A lead screw's nut moves this part 10 mm up and down, and it works three links that swing a gripper's fingers. Datum: the screw's axis and the nut's seating face.

- Nut: flange 22 x 3.5 above the seat, barrel 10.2 reaching 1.5 below it. Four M3 x 8 screws come down through the flange on a 16 mm circle, at 45 degrees and every 90.
- Links: at 30, 150 and 270 degrees, each on a 3 m6 x 14 pin held here, across the radius at 18.4 mm and 1 mm below the seat.
- Each link straddles this part with a slot 6.2 wide that ends 8 mm above the pin, and leans 10 to 17 degrees outward.
- Lowest position: pins 7.1 mm above a flat base plate. A stop, adjustable at assembly, must end the travel there. Screw heads on that plate stand 3 mm high.
- Loads: 113 N upward at each pin; 0.4 N m of nut torque.
- One per gripper, 1,000 a year.

A disc with three arms, milled from 6061-T6 plate in two set-ups. The disc is 4.5 mm thick, just what an M3 x 8 screw has left after the nut's 3.5 mm flange. Its bore is 10.4 for the barrel.

The arms are 6 wide, for 0.2 mm of play in the links' slots, and 7 high, centred on the pins. At the lowest position their underside is 3.6 mm over the base plate, clear of the 3 mm heads. A 22.6 mm seat cut into their inner ends lets the flange lie flat. The weakest place is there, where the height drops to 4.5: 113 x 7.1 / 20 = 40 MPa, counting only the arm's own width.

Each arm has a tapped M3 hole at 14.5 mm radius for a set screw, which makes the adjustable stop. The pin holes are reamed to 2.98 in a jig, so that the three links start level.

CAD program (CadQuery, mm):

```python
"""Carrier. z = 0 is its underside; the nut's seating face is at z = 4.5."""

import math
import cadquery as cq

M3 = 3
PIN_PRESS = 2.98  # reamed; 0.012 to 0.028 tight on an m6 dowel pin
LEAD_IN = 0.3  # chamfer at the mouth of a hole
FINGER_ANGLES = (270, 30, 150)
NUT_D = 22
NUT_PCD = 16
CARRIER_T = 4.5
CARRIER_BORE = 10.4
ARM_W, ARM_H = 6, 7
ARM_ROOT_R = 2.5
ARM_END_R = 3
NUT_SEAT_D = 22.6
STOP_SCREW_R = 14.5  # a set screw under each arm stands on the base plate when the fingers are closed
LINK_PIN_R = 18.4
ARM_R = LINK_PIN_R + ARM_H / 2


def polar(radius, angle):
    """The point at that radius and angle."""
    a = math.radians(angle)
    return (radius * math.cos(a), radius * math.sin(a))


STOP_HOLES = [polar(STOP_SCREW_R, a) for a in FINGER_ANGLES]
NUT_HOLES = [polar(NUT_PCD / 2, 45 + 90 * k) for k in range(4)]


def is_arm_root(edge):
    """An upright edge where the side of an arm meets the hub."""
    c = edge.Center()
    return abs(math.hypot(c.x, c.y) - NUT_D / 2) < 1e-4 and any(
        math.dist((c.x, c.y), polar(NUT_D / 2, a)) < 0.6 * ARM_W for a in FINGER_ANGLES
    )


# one arm along +x, with its link pin hole
link_pin = (
    cq.Workplane("XZ", origin=(LINK_PIN_R, 0, ARM_H / 2))
    .circle(PIN_PRESS / 2)
    .extrude(ARM_W, both=True)
)
arm = (
    cq.Workplane("XY")
    .box(ARM_R, ARM_W, ARM_H, centered=(False, True, False))
    .cut(link_pin)
    .edges("%CIRCLE")
    .chamfer(LEAD_IN)
    .faces(">X")
    .edges("|Y")
    .fillet(ARM_END_R)
)

carrier = cq.Workplane("XY").circle(NUT_D / 2).extrude(ARM_H)
for angle in FINGER_ANGLES:
    carrier = carrier.union(arm.rotate((0, 0, 0), (0, 0, 1), angle))
carrier = carrier.edges("|Z").filter(is_arm_root).fillet(ARM_ROOT_R)

# nut seat and bore
carrier = carrier.cut(
    cq.Workplane("XY", origin=(0, 0, CARRIER_T)).circle(NUT_SEAT_D / 2).extrude(ARM_H)
)
carrier = carrier.cut(cq.Workplane("XY").circle(CARRIER_BORE / 2).extrude(ARM_H))
carrier = (
    carrier.edges("%CIRCLE")
    .filter(lambda e: abs(2 * e.radius() - CARRIER_BORE) < 1e-4)
    .chamfer(LEAD_IN)
)

# screw holes
carrier = carrier.cut(
    cq.Workplane("XY").pushPoints(NUT_HOLES + STOP_HOLES).circle(M3 / 2).extrude(ARM_H)
)

result = carrier
```
